This link joins a walking robot's shin to its foot, and lets the foot pitch from −50 to 30° and roll 15° each way; it carries 400 N standing and about 1,000 N on landing, and 8,000 are needed a year. With the datum on the roll axis, midway between the foot's lugs, these lugs face each other at x = ±13 and hold an 8 mm pin; the pitch axis runs across, 17.5 mm higher, between shin cheeks at y = ±20.5, whose bushes take 8 mm shoulder screws with 7 mm of M6 thread. Bush flanges and shims take 2 mm at each face, and the joint must stop itself 1° outside its range against drives of 43 N m in pitch and 24 in roll: on pads inside the cheeks (y = 12 outward, radius 10 to 19 mm about the pitch axis, from 29° behind upright to 9° ahead), and on foot shoulders at y = 10 to 19.5, which slope 16° and lie 9.5 mm from the roll axis.

Two crossing barrels with stops between them are wasteful to mill, so I have the cross cast in stainless steel and machine only what fits. Steel also suits its short M6 threads and thin walls.

The roll barrel is 16 mm across, with a 10 mm bore for two bushes, which leaves a 3 mm wall. The pitch barrel is 15 mm across and tapped at both ends. A tapering web joins them. All four end faces are cast with 0.8 mm of stock, then cut to 21.8 and 36.8 mm overall, which leaves 0.1 mm beside each shim and flange.

At each end of the pitch barrel stands a 6 mm plate with two horns. Their edges lie 60° from upright, so they meet the pads at −51 and 31°. At 43 N m, shared by two plates at about 14 mm radius, each takes 1.5 kN. The plates' flat heels, 9.5 mm above the roll axis, land on the foot's shoulders at 16°.

The model, in FreeCAD:

```python
"""Ankle cross."""

import math
import FreeCAD as App
import Part
from FreeCAD import Vector

X = Vector(1, 0, 0)
Y = Vector(0, 1, 0)
BOTH = (1, -1)


def polar(radius, degrees):
    return radius * math.cos(math.radians(degrees)), radius * math.sin(math.radians(degrees))


def drum(axis, d, half, z=0):
    """A cylinder along an axis, as long on both sides of the middle."""
    return Part.makeCylinder(d / 2, 2 * half, Vector(0, 0, z) - axis * half, axis)


def prism(corners, lo, hi):
    """A profile of corners (x, z), extruded along Y."""
    points = [Vector(x, lo, z) for x, z in corners]
    return Part.Face(Part.makePolygon(points + points[:1])).extrude(Vector(0, hi - lo, 0))


def tap(at, along, d, pitch, depth):
    """The room for a thread, with the tap drill's hole under it."""
    core, drilled = d - pitch, depth + 3 * pitch
    return [Part.makeCylinder(d / 2, depth, at, along),
            Part.makeCylinder(core / 2, drilled, at, along),
            Part.makeCone(core / 2, 0, 0.3 * core, at + along * drilled, along)]


ANKLE_DROP = 17.5
FORK_GAP = 20.5
HORN_ANGLE = 60
BUSH = 10
PIVOT_THREAD = 7
SHIM = 1
FOOT_LUG = 13
CROSS_HALF, CROSS_LENGTH = FORK_GAP - SHIM - 1.1, FOOT_LUG - SHIM - 1.1
CROSS_NECK = (10, 7, 6)  # half lengths at the roll arm and at the pitch arm, and half width
HORN_REACH, HORN_Y, HORN_HEEL = 18, (12, 18), (6, ANKLE_DROP - 8)  # a plate at each end of the cross's pitch arm; half length and z of its flat heel


def horn(s):
    rise, reach = polar(HORN_REACH, HORN_ANGLE)
    half = [(reach, ANKLE_DROP + rise, 0.5), (reach, ANKLE_DROP, 4), (*HORN_HEEL, 2)]
    corners = [(0, ANKLE_DROP), *((x, z) for x, z, r in half), *((-x, z) for x, z, r in half[::-1])]
    plate = prism(corners, *(s * y for y in HORN_Y))
    for x, z, r in half:
        edges = [e for e in plate.Edges
                 if abs(abs(e.CenterOfMass.x) - x) < 1e-4 and abs(e.CenterOfMass.z - z) < 1e-4]
        plate = plate.makeFillet(r, edges)
    return plate


root, top, side = CROSS_NECK
neck = prism([(-root, 0), (root, 0), (top, ANKLE_DROP), (-top, ANKLE_DROP)], -side, side)

cross = drum(X, 16, CROSS_LENGTH).fuse([drum(Y, 15, CROSS_HALF, ANKLE_DROP), neck])
cross = cross.fuse([horn(s) for s in BOTH]).removeSplitter()

piece = cross.cut(drum(X, BUSH, CROSS_LENGTH))
for s in BOTH:
    for tool in tap(Vector(0, s * CROSS_HALF, ANKLE_DROP), Y * -s, 6, 1, PIVOT_THREAD + 1.5):
        piece = piece.cut(tool)

result = piece.removeSplitter()
Part.show(result)
```
